In a linear weld head, this part passes the motor's push, up to 238 N, from the coil's former to a 12.7 mm shaft. Measure from the shaft axis and the former's front face. The shaft has an upright 3.02 mm cross-hole 6 mm ahead of that face, and at the same place, on the side away from the arm, a notch 5 mm wide, cut to 5.6 mm from the axis. The former brings four M3 screws at 14.3 mm radius (±22.5° and ±112.5° from level on the notch's side) and a 5 mm air vent 11 mm below the axis. An arm, 12 mm wide and 8 mm thick, attaches with its top 7.4 mm below the axis, its end 10 mm to the side, and two M3 screws 14 mm to the side, 6 mm apart. All moves in a 45.3 mm bore and stops against a rubber ring of 34 mm outside diameter, then a steel shoulder outside 35 mm. 300 a year.

The push must reach the shaft without slip, and the arm's angle to the shaft must be fixed. A 3 mm dowel through the carrier into the shaft sets both. In shear alone it would see 238 / 7.1 = 34 MPa. A slit and an M4 pinch bolt then clamp the 12.7 mm bore, so no play is left at the dowel. The bolt sits 7.7 mm off the axis and passes through the shaft's notch, which is a second lock along the shaft.

It is a 40 mm disc, 12 mm thick, milled from 6061 to keep the moving mass low. At 40 mm it clears the bore by 2.65 mm a side and still lands on the shoulder outside the rubber. One corner is cut away to form the arm's seat and end stop. The slit runs past the bore to 11 mm on the far side so that the clamp can close, and is cut last. The 5 mm vent continues through.

CAD program (FreeCAD, mm):

```python
"""Carrier."""

import math
import FreeCAD as App
import Part
from FreeCAD import Vector


def polar(radius, degrees):
    return radius * math.cos(math.radians(degrees)), radius * math.sin(math.radians(degrees))


M3 = {"d": 3, "pitch": 0.5, "core": 2.5}
M4 = {"d": 4, "core": 3.3, "clear": 4.5}
TAP_LEAD = 2  # pitches drilled beyond a blind thread
DEEP = {"arm": 9}  # depth of each blind thread
BREAK = 0.3
DOWEL3 = {"tight": 2.98}
HEIGHT = 50.8
SHAFT_Y, SHAFT_Z = 23, HEIGHT / 2
SHAFT_D = 12.7
CARRIER_D, CARRIER_T, SLIT_W = 40, 12, 1
PINCH_AT, PINCH_SEAT, PINCH_BORE_D, PINCH_THREAD = 7.7, 8.5, 7.6, 14.5
CARRIER_SLIT_END = -11
VENT_AT, VENT_D = (0, -11), 5  # through carrier and former, so that the air in front of the core doesn't damp the stroke
FORMER_SCREWS = [polar(14.3, angle) for angle in (22.5, 112.5, -112.5, -22.5)]
ARM_ROOT_Y = 13
ARM_Z = 10
ARM_T = 8
ARM_SCREW_Y, ARM_SCREW_X = 9, (-3, 3)
NEAR = Vector(0, -1, 0)
FAR = Vector(0, 1, 0)


def blind(part, d, deep, point, way):
    """Drill into a face at a point; way points out of the face."""
    return part.cut(Part.makeCylinder(d / 2, deep, point, way * -1))


def tapped(part, screw, deep, point, way):
    part = blind(part, screw["d"], deep, point, way)
    return blind(part, screw["core"], deep + TAP_LEAD * screw["pitch"], point, way)


seat = (ARM_ROOT_Y - SHAFT_Y, ARM_Z + ARM_T - SHAFT_Z)
carrier = Part.makeCylinder(CARRIER_D / 2, CARRIER_T)
carrier = carrier.cut(Part.makeBox(CARRIER_D, CARRIER_D, CARRIER_T, Vector(seat[0] - CARRIER_D, seat[1] - CARRIER_D, 0)))

carrier = carrier.cut(Part.makeCylinder(SHAFT_D / 2, CARRIER_T))
rims = [e for e in carrier.Edges if isinstance(e.Curve, Part.Circle) and abs(e.Curve.Radius - SHAFT_D / 2) < 1e-4]
carrier = carrier.makeChamfer(BREAK, rims)

for x, y in FORMER_SCREWS:
    carrier = carrier.cut(Part.makeCylinder(M3["d"] / 2, CARRIER_T, Vector(x, y, 0)))
carrier = carrier.cut(Part.makeCylinder(VENT_D / 2, CARRIER_T, Vector(*VENT_AT, 0)))

pinch = Vector(PINCH_AT, CARRIER_D / 2, CARRIER_T / 2)
carrier = blind(carrier, PINCH_BORE_D, CARRIER_D / 2 - PINCH_SEAT, pinch, FAR)
carrier = blind(carrier, M4["clear"], CARRIER_D / 2, pinch, FAR)
carrier = blind(carrier, M4["d"], CARRIER_D / 2 + PINCH_THREAD, pinch, FAR)
carrier = blind(carrier, M4["core"], CARRIER_D, pinch, FAR)

# dowel hole, from the shaft's axis out through the rim
carrier = carrier.cut(Part.makeCylinder(DOWEL3["tight"] / 2, CARRIER_D, Vector(0, 0, CARRIER_T / 2), FAR))

for x in ARM_SCREW_X:
    carrier = tapped(carrier, M3, DEEP["arm"], Vector(ARM_SCREW_Y - SHAFT_Y, seat[1], CARRIER_T / 2 + x), NEAR)

carrier = carrier.cut(Part.makeBox(CARRIER_D, SLIT_W, CARRIER_T, Vector(CARRIER_SLIT_END, -SLIT_W / 2, 0)))

result = carrier
Part.show(result)
```
